- Softens the stop of a piston in an air cylinder; one in each piston face, 12,000 a year.
- Seat: a dish in the piston, 28 mm across and 2 mm deep, undercut to 29 mm over the lowest 0.9 mm. It must stay in without glue.
- A rod of up to 16 mm, or a nut 15 mm over its corners, stands in the middle of the dish.
- It lands on a flat aluminium face, which at one end surrounds a 22 mm bush. The piston's rim must not touch that face.
- Each blow: 0.33 J, while air pushes with 1,200 N.
- At rest on the face, air arriving outside the ring must still reach the middle.
- Every millimetre it stands proud lengthens the cylinder.
- Oil mist, 5 to 60 °C.

A plain ring fills the room between the bush and the dish's wall: 28 mm outside, 22 mm inside, 3.3 mm high, so it stands 1.3 mm out of the dish. A bead at its back, 28.8 mm across with a tapered lead, snaps into the undercut.

The material is polyurethane of 95 Shore A. With an assumed modulus of 50 MPa the ring has about 3,300 N/mm. The blow and the push together then sink it about 0.95 mm, which leaves some 0.35 mm before metal meets. That has to be tested, because the modulus is an estimate.

Six notches, 3 mm wide and 1 mm deep, cross the landing face. The resting push of 1,200 N squeezes the ring by less than 0.4 mm, so they stay open for the air.

It is injection moulded, gated on the back and parted at the bead's shoulder, so the shallow bead needs no slides.

CAD program (FreeCAD, mm):

```python
"""Cushion. Snaps into a piston's dish; the notches let air past while it lies on the cover."""

import FreeCAD as App
import Part
from FreeCAD import Vector

DISH_D, DISH_DEPTH, BEAD_D, BEAD_W = 28, 2, 29, 0.9
CUSHION_BORE, NOTCHES, NOTCH_W, NOTCH_DEPTH = 22, 6, 3, 1
CUSHION_PROUD = 1.3  # two cushions land at each end; a blow of 0.7 J sinks them 0.75 at 6 bar and 1 at 10 bar
SEAL_PLAY = 0.2


def turned(points):
    """Revolves an outline of (diameter, z) points about z."""
    outline = [Vector(d / 2, 0, z) for d, z in points]
    face = Part.Face(Part.makePolygon(outline + outline[:1]))
    return face.revolve(Vector(0, 0, 0), Vector(0, 0, 1), 360)


h, bead = DISH_DEPTH + CUSHION_PROUD, BEAD_W - SEAL_PLAY / 2
cushion = turned([(CUSHION_BORE, 0), (DISH_D, 0), (BEAD_D - SEAL_PLAY, bead / 2), (BEAD_D - SEAL_PLAY, bead),
                  (DISH_D, bead), (DISH_D, h), (CUSHION_BORE, h)])
notch = Part.makeBox(DISH_D / 2, NOTCH_W, NOTCH_DEPTH, Vector(DISH_D / 4, -NOTCH_W / 2, h - NOTCH_DEPTH))
notches = [notch.rotated(Vector(0, 0, 0), Vector(0, 0, 1), i * 360 / NOTCHES) for i in range(NOTCHES)]

result = cushion.cut(notches)
Part.show(result)
```
